- The right side skin of a 1 m tall indoor robot. It takes knocks from luggage, and comes off for repairs.
- Datum: the robot's centre and the floor.
- Outer face 210 mm from the centre. Base shells end at 232 mm height, the cap starts at 906 mm.
- Ahead, a sliding door ends 184 mm before the centre; behind, the rear cover starts at 190 mm.
- Two steel rails with faces 192 mm out; screws at 426 and 826 mm height, each at 45 mm ahead, 55 and 155 mm behind.
- The door's arms run into the body inboard of 180 mm, from 355 mm height up. An inner door's edge passes 187 mm out, and the gap beside it should look even. Its own arms run into the body inboard of 169 mm, from 276 mm height up.
- A snap-in switch, 22 × 30 mm, sits 110 mm behind the centre at 264 mm height.
- The deck's edge needs free room inside up to 241 mm height.
- 3,000 a year.

A flat panel 670 mm tall drums and bends when a suitcase hits it. I mould it in ABS as a shallow tray: a 3 mm skin with its front, rear and top edges turned in, and a grid of ribs 8 mm high behind it, six level and three upright. The six screw bosses stand on the upright ribs, where the rails take the load.

The front edge is a jamb beside the doors, 1.5 mm from the outer one and rounded to 3 mm. From 315 mm up it ends 193 mm out, clear of the moving arms, and leaves an even 6 mm slot beside the inner door. Below that only the inner door's arms come by, inboard of 169 mm, so the jamb reaches in to 178 mm, 9 mm clear of them, and closes the view. At the foot the turned-in edges are cut away to clear the deck.

The switch opening lies under the lowest rib, in plain skin where the switch can snap. All edges have 1° of draft, so one straight pull frees the shell.

The part in FreeCAD (millimetres):

```python
"""Right shell."""

import math
import FreeCAD as App
import Part
from FreeCAD import Vector

PILOT = {2.9: 2.3, 3.5: 2.8}  # cored holes for thread-forming screws
BOSS_D = {2.9: 5.8, 3.5: 6.8}
HALF_W = 210
HALF_D = 245
CORNER_R = 62
CROWN_R = 2000  # of front and back
CORNER_X = HALF_W - CORNER_R
WALL = 3
RIB = 1.8
COVE = WALL / 2  # radius of a moulding's inside corners
EDGE_ROUND = 3  # of doors and jambs
DRAFT = 1  # degrees
DEEP_DRAFT = 0.6  # degrees, on long faces
TOWER_Z = 233  # lower edge of the tower
SILL_Z = 265
SHOULDER_Z = 905  # upper edge of side shells and rear cover
CAP_Z = 906
SIDE_Y = 188.5  # where the side shells end behind
JAMB_Y = 182.5  # where they end ahead, in a jamb beside the doors
SLOT_Z = 315  # foot of the dark slot
SLOT_X = 193  # its outer edge; the lower door is its inner one
JAMB_X = 178  # under the slot the jamb reaches behind the lower door
JAMB_Z = 241
SHELL_RAIL_Z = (410, 810)
SHELL_RAIL_X = 192
SHELL_BOSS_Y = (-45, 55, 155)
SHELL_SCREW_DZ = 16
SHELL_RIB_H = 8
SHELL_RIB_Y = 156
SHELL_RIB_Z = (290, 426, 560, 690, 826, 870)
GATE_W = 16
SHELL_GATE_Z = (TOWER_Z + SHOULDER_Z) / 2
SWITCH_AT = (110, 264)  # y, z
SWITCH_HOLE = (22, 30)  # for a 22 x 30 rocker switch
FRAME_X = 150


def tan(degrees):
    return math.tan(math.radians(degrees))


def nose(inset):
    """The side and rear corner of the plan, so far inside the skin."""
    r, turn = CORNER_R - inset, math.asin(CORNER_X / (CROWN_R - CORNER_R))
    centre = Vector(CORNER_X, HALF_D - CROWN_R + (CROWN_R - CORNER_R) * math.cos(turn), 0)
    crown = centre + Vector(math.sin(turn), math.cos(turn), 0) * r
    side = centre + Vector(r, 0, 0)
    half = (math.pi / 2 - turn) / 2
    middle = centre + Vector(math.cos(half), math.sin(half), 0) * r
    corner = Part.Arc(side, middle, crown).toShape()
    sides = Part.makePolygon([crown, Vector(crown.x, -HALF_D, 0), Vector(side.x, -HALF_D, 0), side])
    return Part.Face(Part.Wire([corner] + sides.Edges))


def outline(*corners):
    """A polygon."""
    return Part.Face(Part.makePolygon([*corners, corners[0]]))


def across(*corners):
    """A prism through the full depth, from its section in x and z."""
    return outline(*[Vector(x, -HALF_D, z) for x, z in corners]).extrude(Vector(0, 2 * HALF_D, 0))


def core_pin(screw, length, mouth_at):
    """The drafted hole of a thread-forming screw, from its mouth outwards along x."""
    mouth = PILOT[screw] / 2 + 0.05
    return Part.makeCone(mouth, mouth - length * tan(DEEP_DRAFT), length, mouth_at, Vector(1, 0, 0))


def bosses(shell, points, screw):
    """Cored screw bosses with their seats at points. They rise into the wall, and are cored down to it."""
    posts, pins = [], []
    for p in points:
        reach = HALF_W - WALL / 2 - p.x
        r = BOSS_D[screw] / 2
        posts.append(Part.makeCone(r, r + reach * tan(DEEP_DRAFT), reach, p, Vector(1, 0, 0)))
        pins.append(core_pin(screw, HALF_W - WALL - p.x, p))
    return shell.fuse(posts).removeSplitter().cut(pins)


def side_room(wall):
    """What lies so far under a side shell's skin, which is open below."""
    reach = HALF_W + 5 - JAMB_X
    close = reach * tan(DRAFT)
    ahead, behind = wall - JAMB_Y, SIDE_Y - wall
    top, bottom = SHOULDER_Z - wall, TOWER_Z - 3 * wall
    room = nose(wall).extrude(Vector(0, 0, top - bottom + 10))
    room.translate(Vector(0, 0, bottom - 5))
    ends = outline(Vector(JAMB_X, ahead, 0), Vector(JAMB_X + reach, ahead + close, 0),
                   Vector(JAMB_X + reach, behind - close, 0), Vector(JAMB_X, behind, 0))
    room = room.common(ends.extrude(Vector(0, 0, CAP_Z + 10)))
    height = across((JAMB_X, bottom), (JAMB_X + reach, bottom + close), (JAMB_X + reach, top - close), (JAMB_X, top))
    room = room.common(height).removeSplitter()
    if wall:
        edges = [e for e in room.Edges if e.CenterOfMass.x > JAMB_X + 1 and e.CenterOfMass.z > SILL_Z]
        return room.makeFillet(COVE, edges)
    edges = [e for e in room.Edges if e.CenterOfMass.x > HALF_W - 0.1 and e.CenterOfMass.y < 1 - JAMB_Y]
    return room.makeFillet(EDGE_ROUND, edges)


def side_rim(low=TOWER_Z - 20, high=CAP_Z + 20, inboard=FRAME_X):
    """What is cut from a side shell's rim: the carriers' slot, and room for the base deck."""
    foot = HALF_W - WALL - 1.5
    return across((inboard, low), (foot, low), (foot, JAMB_Z), (JAMB_X, JAMB_Z + 1), (JAMB_X, SLOT_Z - 1),
                  (SLOT_X, SLOT_Z), (SLOT_X, high), (inboard, high))


def rib(y0, y1, z0, z1):
    """A drafted rib, rooted in the middle of the wall."""
    root, height = HALF_W - WALL / 2, SHELL_RIB_H + WALL / 2
    wires = []
    for x, d in ((root, 0), (root - height, height * tan(DRAFT))):
        wires.append(Part.makePolygon([Vector(x, y0 + d, z0 + d), Vector(x, y1 - d, z0 + d), Vector(x, y1 - d, z1 - d),
                                       Vector(x, y0 + d, z1 - d), Vector(x, y0 + d, z0 + d)]))
    return Part.makeLoft(wires, True, True)


def side_shell():
    shell = side_room(0).cut(side_room(WALL)).cut(side_rim())
    ribs = [rib(-SHELL_RIB_Y, SHELL_RIB_Y + 15, z - RIB / 2, z + RIB / 2) for z in SHELL_RIB_Z]
    ribs += [rib(y - RIB / 2, y + RIB / 2, SHELL_RIB_Z[0], SHELL_RIB_Z[-1]) for y in SHELL_BOSS_Y]
    for strip in ribs:
        shell = shell.fuse(strip).removeSplitter()
    land = Part.makeBox(WALL, 1, GATE_W, Vector(SLOT_X, SIDE_Y - 1, SHELL_GATE_Z - GATE_W / 2))
    shell = shell.fuse(land).removeSplitter()  # for the gate
    points = [Vector(SHELL_RAIL_X, y, z + SHELL_SCREW_DZ) for z in SHELL_RAIL_Z for y in SHELL_BOSS_Y]
    return bosses(shell, points, 3.5)


part = side_shell().mirror(Vector(0, 0, 0), Vector(1, 0, 0))
width, height = SWITCH_HOLE
hole = Part.makeBox(2 * (WALL + 1), width, height,
                    Vector(-HALF_W - WALL - 1, SWITCH_AT[0] - width / 2, SWITCH_AT[1] - height / 2))
hole = hole.makeFillet(1, [e for e in hole.Edges if e.BoundBox.XLength > 1])

result = part.cut(hole)
Part.show(result)
```
